This part closes a round floor robot that drives toward −y. Heights are from the floor, x and y from the body's centre, in mm.
- Side wall behind the front bumper: radius 158.6 at height 22, leaning in 2.5°.
- Bumper's rear edge: from y 1 at height 80 to y 26 at height 22. It moves back 4 when hit.
- Frame posts at (±59,−112) and (±122,56), top 64, pierced for 2.9 screws.
- Container, drawn out rearward: 227 wide, top 65, grooves 1.9 wide and 1.2 deep at x ±40. Its latch, 12 wide, rises to 67.6 just inside the rear wall and holds 7 N.
- Lidar base, top face 66, screws (±26.4,−98.7) and (±44.4,−49.1); turret 67 across at (0,−61). Its three feet, 4.8 wide, reach 40.4 from its axis, one toward −y and the others 120° to either side.
- Lidar pulley, 9.5 across, top 73.8, at (0,−17).
- Top plate screws: (0,−120), (100,−85), (−108,−78), (±90,85), (0,122), (−10,30).
- Key board, top 70.2, screws (−94.5,−50) and (−64.5,−50).
- Key pod, 43 by 19.4, on the deck at (−79.5,−65). Its two keys, with flanges down to 76.3, press the board's switches through the deck.
- Wheel-drop switches on upright pegs at (±111.5,−27.5), top 68.3, to be kept from rising off them.
- Rear window, 45.7 by 3.2 and 1 thick, flush in the rear wall at height 70.25, with an infrared receiver behind it.
- Fan motor, 34 across, top 77.5, at (54,−14).
- Roller housing must stop rising at 45.3, at (23,15.5).
- Exhaust air leaves sideways.
- 50,000 a year.

One moulding has to be the side wall, the deck and the mounting frame for everything on top, so I injection-mould it in PC-ABS with 3 mm walls.

The deck lies between 73.5 and 76.5, above the container. The rear opening ends at 65.5, so the latch overlaps the wall above it by 2.1 mm. Over 12 mm of width, 7 N is only 0.3 MPa there.

Two rails hang to 64.0. They reach 1 mm into the container's grooves, guide it and keep it down. A cross of ribs hangs to 45.3 and stops the roller housing; a cross does not fold as a single rib could.

The screw bosses end at the heights of the parts they carry. The four for the frame have 2.3 pilots, 10 deep. The top plate's screws pass up through seven sunk cups, so no head shows.

Six rows of slots, 2.6 high at the front and 2.1 at the rear, pierce either side and let the air out. Slides form them; these taper by 0.5°, so the slots narrow as the wall curves inward.

The model, in CadQuery:

```python
"""Upper shell."""

import math
import cadquery as cq

SIDES = (1, -1)  # left and right
SKIN, WALL = 3, 2  # this shell's walls; those of smaller parts, and the ribs of the cross
DRAFT = 0.7
PLAY = 0.2
SMALL_PILOT = 1.8
SMALL_CLEAR = 2.5
LARGE_PILOT = 2.3
GATE_ROOM = 0.5
SKIRT = 22
DECK = 73.5
TROUGH = 76.5
RIM = 80
HEIGHT = 97
SKIRT_R, LEAN = 158.6, 2.5  # the side wall's radius at its foot, and its lean
DECK_R = 138.5
SEAM_Y, SEAM_SLOPE, SEAM_GAP = 1, 0.43, 5  # slanted gap between bumper and shell
SHELL_POSTS = [(59, -112), (-59, -112), (122, 56), (-122, 56)]
POST_TOP = 64
PLATE_SCREWS = [(0, -120), (100, -85), (-108, -78), (90, 85), (-90, 85), (0, 122), (-10, 30)]
CUP_FLOOR = 71.2
VENT_ANGLE, VENT_TOP, VENT_PITCH, VENT_H, VENT_HALF, VENT_STEP, VENT_WEB = 115, 65, 5.9, 2.7, 37, 2.2, 3
VENT_BREAKS = [(-18, 9, 28), (-2, 23), (-12, 14, 29), (0, 22), (-14, 12), (-6, 15)]
REAR_WINDOW = (-23, 23, 68.5, 72)
SWITCH_T = 5.8
KEEPER_W, KEEPER_L, KEEPER_GAP = 1.6, 5, 0.5  # the rib over each switch, which keeps it on its pegs
DROP_SWITCH = (111.5, -27.5, 62.5)
ROLLER_Y = 20
ROLLER_D = 37
ROLLER_Z, HOUSING_R = ROLLER_D / 2, 19.8
FLOAT_Y = -28
FLOAT = 6
FLOAT_STOP = (23, ROLLER_Y - 4.5)
LIDAR = (0, -61)
TURRET_R = 33.3
BASE_Z = 64
LIDAR_MOTOR = 44
TURRET_SCREW_R = 38
LIDAR_SCREW_R = 46
LIDAR_SCREW_ANGLES = (35, -35, 105, -105)
POD = (-79.5, -65)
POD_L = 43
POD_W = 19.4
KEY_BOARD_Z = 68.6
BOARD_T = 1.6
KEY_BOARD_SCREWS = [(-15, 15), (15, 15)]
KEY_STOP = TROUGH - 0.9
FAN = (54, -14)
BAY_HALF = 114
BAY_TOP = 65.5
COVER_TOP = 65
GUIDE_X, GUIDE_DEPTH, GUIDE_Y = 40, 1.2, (57, 146)


def tan(angle):
    return math.tan(math.radians(angle))


def polar(radius, angle, centre=(0, 0)):
    """The point at an angle counted from straight ahead toward the robot's left."""
    return centre[0] + radius * math.sin(math.radians(angle)), centre[1] - radius * math.cos(math.radians(angle))


def side_r(z):
    return SKIRT_R - (z - SKIRT) * tan(LEAN)


def seam_y(z):
    return SEAM_Y + (RIM - z) * SEAM_SLOPE


LIDAR_SCREWS = [polar(LIDAR_SCREW_R, a, LIDAR) for a in LIDAR_SCREW_ANGLES]


def level(z, at=(0, 0)):
    """A level workplane at a height."""
    return cq.Workplane("XY", origin=(*at, z))


def turned(profile):
    """Revolves a profile of (radius, height) about the upright axis."""
    return cq.Workplane("XZ").polyline(profile).close().revolve(360, (0, 0, 0), (0, 1, 0))


def round_edge(body, radius, fillet):
    """Fillets the circular edge of that radius."""
    return body.edges("%CIRCLE").filter(lambda e: abs(e.radius() - radius) < 0.01).fillet(fillet)


def bosses(body, places, d, end, pilot=SMALL_PILOT, depth=6.5):
    """Screw bosses under the deck, d across at their free end."""
    posts = level(DECK).pushPoints(places).circle(d / 2 + (DECK - end) * tan(DRAFT)).extrude(end - DECK, taper=DRAFT)
    holes = level(end).pushPoints(places).circle(pilot / 2).extrude(depth, taper=0.5)
    return body.union(posts).cut(holes)


def rim():
    """The side wall, its raised rim, and the trough inside it."""
    top, inner = side_r(RIM - 2), DECK_R - 1
    ring = turned([
        (side_r(SKIRT), SKIRT),
        (top, RIM - 2),
        (top - 1.5, RIM),
        (top - 3.2, RIM),
        (top - 4.2, TROUGH),
        (inner, TROUGH),
        (inner, DECK),
        (side_r(DECK) - SKIN, DECK),
        (side_r(SKIRT) - SKIN, SKIRT),
    ])
    ring = round_edge(ring, top - 4.2, 2)
    return round_edge(ring, side_r(DECK) - SKIN, SKIN / 2)


def vents():
    """The slots in the left side."""
    y = lambda along: polar(SKIRT_R - 1, VENT_ANGLE + math.degrees(math.asin(along / SKIRT_R)))[1]
    slots = cq.Workplane("YZ", origin=(SKIRT_R, 0, 0))
    for row, breaks in enumerate(VENT_BREAKS):
        ends, z = [-VENT_HALF + row * VENT_STEP - VENT_WEB / 2, *breaks, VENT_HALF + VENT_WEB / 2], VENT_TOP - row * VENT_PITCH
        for a, b in zip(ends, ends[1:]):
            y0, y1 = y(a + (VENT_WEB + VENT_H) / 2), y(b - (VENT_WEB + VENT_H) / 2)
            slots = slots.moveTo((y0 + y1) / 2, z).slot2D(y1 - y0 + VENT_H, VENT_H)
    return slots.extrude(116 - SKIRT_R, taper=0.5)


def rear_block(width, z0, z1):
    """A block through the rear wall."""
    return cq.Workplane("XZ", origin=(0, 140, 0)).center(0, (z0 + z1) / 2).rect(width, z1 - z0).extrude(-30)


behind_seam = (
    cq.Workplane("YZ", origin=(-170, 0, 0))
    .polyline([(seam_y(0) + SEAM_GAP, 0), (200, 0), (200, HEIGHT), (seam_y(HEIGHT) + SEAM_GAP, HEIGHT)])
    .close()
    .extrude(340)
)
bay_door = (
    cq.Workplane("XZ", origin=(0, 90, 0))
    .polyline([(-BAY_HALF - 0.6, 0), (BAY_HALF + 0.6, 0), (BAY_HALF - 0.1, BAY_TOP), (0.1 - BAY_HALF, BAY_TOP)])
    .close()
    .extrude(-80)
    .edges("|Y and >Z")
    .fillet(1.2)
)

shell = rim().intersect(behind_seam)
shell = shell.union(level(DECK).circle(DECK_R).extrude(TROUGH - DECK))
shell = shell.cut(bay_door)
side_vents = vents()
shell = shell.cut(side_vents).cut(side_vents.mirror("YZ"))

x0, x1, z0, z1 = REAR_WINDOW
face_layer = turned([(side_r(0) + 1, 0), (side_r(HEIGHT) + 1, HEIGHT), (side_r(HEIGHT) - 1, HEIGHT), (side_r(0) - 1, 0)])
window = (
    rear_block(x1 - x0, z0, z1)
    .edges("|Y")
    .fillet(0.8)
    .union(rear_block(3, z0, z1 - 0.15 + GATE_ROOM))  # clears the window's gate
    .intersect(face_layer)
)
shell = shell.cut(window).cut(rear_block(20, z0 + 0.8, z1 - 0.8))

# Under the deck
rails = (  # rails that guide the container and hold it down
    level(DECK)
    .pushPoints([(s * GUIDE_X, sum(GUIDE_Y) / 2) for s in SIDES])
    .rect(1.6, GUIDE_Y[1] - GUIDE_Y[0])
    .extrude(COVER_TOP - GUIDE_DEPTH + PLAY - DECK, taper=DRAFT)
)
shell = shell.union(rails)
lifted = ROLLER_Z + (ROLLER_Y - FLOAT_Y) * math.sin(math.radians(FLOAT)) + HOUSING_R + WALL
for size in ((9, WALL), (WALL, 9)):  # a cross that stops the roller's housing as it rises
    shell = shell.union(level(DECK, FLOAT_STOP).rect(*size).extrude(lifted - DECK, taper=DRAFT))
x, y, z = DROP_SWITCH
keepers = (  # these keep the drop switches on their pegs
    level(DECK)
    .pushPoints([(s * (x + KEEPER_L / 2), y + KEEPER_W / 2) for s in SIDES])
    .rect(KEEPER_L, KEEPER_W)
    .extrude(z + SWITCH_T + KEEPER_GAP - DECK, taper=DRAFT)
)
shell = shell.union(keepers)
shell = bosses(shell, SHELL_POSTS, 6.2, POST_TOP, LARGE_PILOT, 10)
shell = bosses(shell, LIDAR_SCREWS, 4.8, BASE_Z + WALL)
shell = bosses(shell, [(POD[0] + px, POD[1] + py) for px, py in KEY_BOARD_SCREWS], 4.8, KEY_BOARD_Z + BOARD_T, depth=5.6)

# Cups for the plate's screws
shell = shell.union(level(DECK).pushPoints(PLATE_SCREWS).circle(4.3).extrude(CUP_FLOOR - 1.5 - DECK, taper=DRAFT))
shell = shell.cut(level(TROUGH).pushPoints(PLATE_SCREWS).circle(2.7).extrude(CUP_FLOOR - TROUGH, taper=DRAFT))
shell = shell.cut(level(CUP_FLOOR).pushPoints(PLATE_SCREWS).circle(SMALL_CLEAR / 2).extrude(-1.5))

# Openings in the deck
turret_slots = (
    level(DECK, LIDAR)
    .polarArray(0.75 * TURRET_SCREW_R, -90, 360, 3)
    .slot2D(TURRET_SCREW_R / 2 + 5.6, 5.6)
    .extrude(TROUGH - DECK)
)
shell = shell.cut(turret_slots)
openings = (
    level(DECK)
    .moveTo(*LIDAR).circle(TURRET_R + 0.7)
    .moveTo(*FAN).circle(19)
    .moveTo(LIDAR[0], LIDAR[1] + LIDAR_MOTOR).circle(6)
    .moveTo(*POD).slot2D(POD_L - 1, POD_W - 1)
    .extrude(TROUGH - DECK)
)
shell = shell.cut(openings)
key_room = (  # its floor takes a hard push off the switches
    level(KEY_STOP, (POD[0], POD[1] - 11.4))
    .box(46, 11.4, TROUGH - KEY_STOP, centered=(True, False, False))
    .edges("|Z and <Y")
    .fillet(10)
)
shell = shell.cut(key_room)

result = shell
```
